In the yoke of a 320 kg lifter, this member bridges the 48 mm between a hub, 50 mm square and 59 mm long, and a 15 mm side lug; its neighbours are steel, and it is welded to them. It lies against an index plate at the hub's rear end. From that plate's face and the hub's axis, two M8 tapped holes come through the lug at 16.8 mm forward and 14 mm up, and at 30.8 mm forward and 16 mm down; they must stay open. With the load turned, 3.4 kN pushes along the member, on a line 75 mm from the plate and 59 mm below the axis. 1200 are needed each year, two per yoke.

The push is off centre in both directions, so the member bends two ways at once. A closed section suits that, and also resists twist, and standard rectangular tube needs little more than sawing to 48 mm.

I take 40 x 50 x 3 mm. The 50 mm side matches the hub, so top and bottom lie flush for butt seams. With the 40 mm side against the index plate, the tube's centre is 20 mm forward and the push passes 55 mm in front of it. The stresses are 7 MPa direct, 30 from the forward offset and 28 from the drop: about 65 MPa at the worst corner, in steel that yields at 235.

Both M8 holes open inside the tube. The nearest wall is 2 mm from a hole's edge, so neither wall nor outer seam closes the thread. A 4 mm vent halfway along lets air out during welding.

CAD program (OpenSCAD, mm):

```openscad
// Cross tube. It runs along z from one end, with x forward and y up, so the vent is underneath.
//
// The origin is the middle of that end: level with the hub's axis, and 20 mm forward of the index plate's face.

$fn = 96;

HUB = 50;
LUG_T = 15;
LUG_OUT = 88;
LUG_IN = LUG_OUT - LUG_T;

// its wall and its seam pass round the lug's two M8 holes
TUBE_W = 40;
TUBE_H = 50;
TUBE_WALL = 3;
TUBE_R = 3;
TUBE_L = LUG_IN - HUB / 2;
TUBE_VENT_D = 4;

eps = 0.01;

module square_tube(w, h, wall, r) {
    difference() {
        offset(r = r) square([w - 2 * r, h - 2 * r], center = true);
        square([w - 2 * wall, h - 2 * wall], center = true);
    }
}

difference() {
    linear_extrude(height = TUBE_L)
        square_tube(TUBE_W, TUBE_H, TUBE_WALL, TUBE_R);

    translate([0, -TUBE_H / 2 - eps, TUBE_L / 2])
        rotate([-90, 0, 0])
            cylinder(d = TUBE_VENT_D, h = TUBE_WALL + 2 * eps);
}
```
